- Frame of an electrical tap-off box that hangs under a busway. It carries the switch and closes top, front and rear. 3,000 a year.
- Datum: middle of the box at its lower edge; x right, y back, z up.
- A pan closes floor and sides: inner faces at x ±95.3, M5 screws at y ±91.5, z 20 and 88.
- Roof level z 108. Through it pass:
  - a blade guide's collar, 42 × 111, at x −41, y 0;
  - two 8 mm latch bosses at x −70.5 and 49.5, sliding from y −70.5 to −78, where the roof must stop them at both ends;
  - M5 rail screws at the same x, y 75;
  - 7.7 mm posts at x 55, y ±26;
  - the busway's 6 mm locating pin at x −7.5, y 45.5;
  - an M5 clinch nut for the blade guide's screw at x −74.5, y 45.5;
  - an M6 clinch stud for the earth leads at x 62, y −44;
  - 4 mm thick hooks at x −14 and 37.5, sweeping y 70 to 86.5.
- Front face y −103: 18 mm handle spigot at x −16.5, z 48; 3.9 mm screws for the handle's bezel at x 5.5, z 62 and x −38.5, z 34.
- Rear face y 103: M25 gland at x 62, z 72.
- Right side: a screwdriver must reach the touch shield's two M4 screws, inside at y ±85, z 43.
- M4 weld studs under the roof, which need no holes, carry the switch at x −38.5 and 24.5, y ±92.5, and a spring pawl at x −63.5, y −92.5.
- A hook may press up on the roof with 200 N.
- Indoors, IP20, earthed.

Nearly every neighbour needs a hole at a set place, so I cut all the holes in one flat blank by laser and fold it from 1.5 mm DC01 steel. Top, front and rear form one U. Flanges 10 mm deep stiffen the roof's sides, and 19 mm returns on front and rear give the pan's screws something to hold. Their holes are 6.4 mm, for clinch nuts, because 1.5 mm is too thin for a useful M5 thread.

The latch slots are 15.5 mm long: 8 mm of boss plus 7.5 mm of travel, so their ends are the stops. The window is 43 × 112 mm, which leaves 0.5 mm round the guide's collar. The hook slots leave 0.5 mm on each side of the hooks. The 25.3 mm gland hole follows IEC 62444.

The corners are relieved so that the folds don't tear, and IP20 lets them stay open. Powder coating is masked at the earth points and screw seats to keep the case bonded.

The part in CadQuery (millimetres):

```python
"""Shell."""

import cadquery as cq

SIDES = (-1, 1)
M5_CLINCH = 6.4
WIDTH, DEPTH, HEIGHT, SHEET = 190, 206, 108, 1.5
SIDE = WIDTH / 2
END = DEPTH / 2
FOOT_Y = 87.5
CASE_SCREWS = [(s * (END - 11.5), z) for s in SIDES for z in (20, HEIGHT - 20)]
RETURN = 19
TOP_FLANGE = 10
GLAND_AT, GLAND_HOLE = (62, 72), 25.3  # M25 x 1.5 to IEC 62444
EARTH_AT = (62, -44)
BLADE_X = -41
WINDOW_W = 43
WINDOW_L = 112
KEY_HOLES = [(BLADE_X + s * 33.5, 45.5) for s in SIDES]
RAIL_X = -10.5
RAIL_Y = 65
RAIL_T = 4
FIXING_X, RAIL_SCREW_Y, LATCH_SCREW_Y = 60, 75, -70.5
LATCH_TRAVEL = 7.5
CATCH = 4.2
LATCH_BOSS = 8
BARS_X = (-14, 37.5)
BAR_T = 4
SHANK_Y = RAIL_Y + RAIL_T + LATCH_TRAVEL + 1
SHANK_W = 4.5
BARB_TIP = SHANK_Y + SHANK_W + CATCH + 0.3
SHOE_X = 55
SHOE_POST_Y = 26
SHAFT_X = -16.5
SHAFT_Z = 48
SPIGOT = 18
BEZEL_SCREWS = [(s * 22, s * 14) for s in SIDES]
SHIELD_SCREW = (85, -5)


def folded(plane, half, y0, y1):
    """Profile of a channel open towards y0; the inside radii are one thickness."""
    t, r = SHEET, 2 * SHEET
    return (
        cq.Workplane(plane)
        .moveTo(half, y0)
        .lineTo(half, y1 - r)
        .tangentArcPoint((-r, r))
        .lineTo(r - half, y1)
        .tangentArcPoint((-r, -r))
        .lineTo(-half, y0)
        .lineTo(t - half, y0)
        .lineTo(t - half, y1 - r)
        .tangentArcPoint((t, t))
        .lineTo(half - r, y1 - t)
        .tangentArcPoint((t, -t))
        .lineTo(half - t, y0)
        .close()
    )


def windows(places, width, length, r):
    """Rounded rectangular openings in the top."""
    return (
        cq.Workplane("XY", origin=(0, 0, HEIGHT))
        .pushPoints(places)
        .rect(width, length)
        .extrude(-SHEET)
        .edges("|Z")
        .fillet(r)
    )


def top_holes(places, d):
    """Round holes in the top."""
    return cq.Workplane("XY", origin=(0, 0, HEIGHT)).pushPoints(places).circle(d / 2).extrude(-SHEET)


bend = 2 * SHEET + 0.3
shell = folded("YZ", END, 0, HEIGHT).extrude(SIDE - bend, both=True)

top = folded("XZ", SIDE, HEIGHT - TOP_FLANGE, HEIGHT).extrude(END - bend, both=True)
top = top.intersect(
    cq.Workplane("YZ")
    .polyline([
        (END - RETURN - 1, HEIGHT - TOP_FLANGE),
        (END - bend, HEIGHT - bend),
        (END - bend, HEIGHT),
        (bend - END, HEIGHT),
        (bend - END, HEIGHT - bend),
        (RETURN + 1 - END, HEIGHT - TOP_FLANGE),
    ])
    .close()
    .extrude(SIDE, both=True)
)

# return flanges, mitred against those of the top
returns = folded("XY", SIDE, END - RETURN, END).extrude(HEIGHT - bend - 0.4)
returns = returns.intersect(
    cq.Workplane("YZ")
    .polyline([
        (END, 0),
        (END, HEIGHT - bend - 0.4),
        (END - bend, HEIGHT - bend - 0.4),
        (END - RETURN, HEIGHT - TOP_FLANGE - 0.4),
        (END - RETURN, 12),
        (FOOT_Y, 8),
        (FOOT_Y, 0),
    ])
    .close()
    .extrude(SIDE, both=True)
)
shell = shell.union(top).union(returns).union(returns.mirror("XZ"))

shell = (
    shell
    .cut(cq.Workplane("YZ").pushPoints(CASE_SCREWS).circle(M5_CLINCH / 2).extrude(SIDE, both=True))
    .cut(cq.Workplane("XZ").center(SHAFT_X, SHAFT_Z).circle((SPIGOT + 1.5) / 2).extrude(END))
    .cut(cq.Workplane("XZ").center(SHAFT_X, SHAFT_Z).pushPoints(BEZEL_SCREWS).circle(4.3 / 2).extrude(END))
    .cut(cq.Workplane("XZ").center(*GLAND_AT).circle(GLAND_HOLE / 2).extrude(-END))
    .cut(  # for the screwdriver
        cq.Workplane("YZ")
        .pushPoints([(s * SHIELD_SCREW[0], SHAFT_Z + SHIELD_SCREW[1]) for s in SIDES])
        .circle(5)
        .extrude(SIDE)
    )
)

latch_slots = [(RAIL_X + s * FIXING_X, LATCH_SCREW_Y - LATCH_TRAVEL / 2) for s in SIDES]
bar_slots = [(x, (RAIL_Y + RAIL_T + BARB_TIP + 1) / 2) for x in BARS_X]
shell = (
    shell
    .cut(windows([(BLADE_X, 0)], WINDOW_W, WINDOW_L, 1))
    .cut(top_holes(KEY_HOLES, M5_CLINCH))
    .cut(windows(latch_slots, LATCH_BOSS + 1, LATCH_BOSS + LATCH_TRAVEL, 3))
    .cut(top_holes([(RAIL_X + s * FIXING_X, RAIL_SCREW_Y) for s in SIDES], 5.5))
    .cut(top_holes([(SHOE_X, s * SHOE_POST_Y) for s in SIDES], 8))
    .cut(windows(bar_slots, BAR_T + 1, BARB_TIP - RAIL_Y - RAIL_T, 0.5))
    .cut(top_holes([EARTH_AT], 6))
)

result = shell
```
